A rotor sits at the end of this drone arm and lifts with up to 125 N, 370 mm from the folding joint's face, which is zero. We build 800 of these arms a year.

At the inner end a joint half has a 35.25 mm bore from its mouth at 62 mm to its floor at 17 mm, with 3.2 mm rivets entering level from both sides at 25 and 52 mm. At the outer end a 35 mm clamp grips from 288 to 322 mm, where the motor mount's wall stands, and a 3.2 mm rivet enters from above at 304 mm. A loose locking sleeve with a 39.4 mm bore slides along between them.

An 8 mm cable runs the whole way inside. An 8 mm hose runs beside it and leaves downward at 271 mm, through a rubber guide made for an 11 x 28 mm opening in a 1.5 mm wall. Weight counts, and so does corrosion from spray.

Bending decides the section, and both neighbours fix the outside at 35 mm. Drawn 6061-T6 tube with a 32 mm bore is enough: at the joint half's mouth the moment is 125 x 308 mm = 38.5 N m, and the stress 30 MPa. At 305 mm long the tube weighs about 130 g.

Stock tube needs only sawing, drilling and a milled slot, then anodising against the spray. It runs from the floor of the joint half to the wall of the motor mount, so both grips are used in full.

The hose slot, 11 x 28 mm with round ends, is in the underside just inboard of the clamp. There the moment has fallen to 14 N m at most, so the cut costs little strength, and the clamp still grips a whole tube. The joint's rivet holes lie at the sides, near the neutral line of the lift. The hole at 304 mm goes through the top wall only.

The part in FreeCAD (millimetres):

```python
"""Front arm tube."""

import FreeCAD as App
import Part
from FreeCAD import Vector

FRONT_REACH = 370
TUBE_D = 35
TUBE_BORE = 32
MOVING_SEAT = 17
RIVET_HOLE = 3.3
MOVING_RIVETS = (25, 52)
CLAMP_TO = -48
CLAMP_RIVET_X = -66  # the rivet through the top of the clamp and the tube: it sets the rotor upright and keeps it so
HOSE_EXIT = -99
HOSE_EXIT_L = 28
HOSE_EXIT_W = 11


def hose_exit(grow=0.0):
    r = HOSE_EXIT_W / 2 + grow
    end = HOSE_EXIT_L / 2 + grow
    c = end - r
    slot = [
        Part.LineSegment(Vector(-c, -r, 0), Vector(c, -r, 0)),
        Part.Arc(Vector(c, -r, 0), Vector(end, 0, 0), Vector(c, r, 0)),
        Part.LineSegment(Vector(c, r, 0), Vector(-c, r, 0)),
        Part.Arc(Vector(-c, r, 0), Vector(-end, 0, 0), Vector(-c, -r, 0)),
    ]
    return Part.Face(Part.Wire([s.toShape() for s in slot]))


reach = FRONT_REACH

length = reach + CLAMP_TO - MOVING_SEAT
seat = Vector(MOVING_SEAT, 0, 0)
tube = Part.makeCylinder(TUBE_D / 2, length, seat, Vector(1, 0, 0))
tube = tube.cut(Part.makeCylinder(TUBE_BORE / 2, length, seat, Vector(1, 0, 0)))
for at in MOVING_RIVETS:
    tube = tube.cut(Part.makeCylinder(RIVET_HOLE / 2, 2 * TUBE_D, Vector(at, -TUBE_D, 0), Vector(0, 1, 0)))
tube = tube.cut(hose_exit().translated(Vector(reach + HOSE_EXIT, 0, 0)).extrude(Vector(0, 0, -TUBE_D)))
tube = tube.cut(Part.makeCylinder(RIVET_HOLE / 2, TUBE_D, Vector(reach + CLAMP_RIVET_X, 0, 0)))

result = tube
Part.show(result)
```
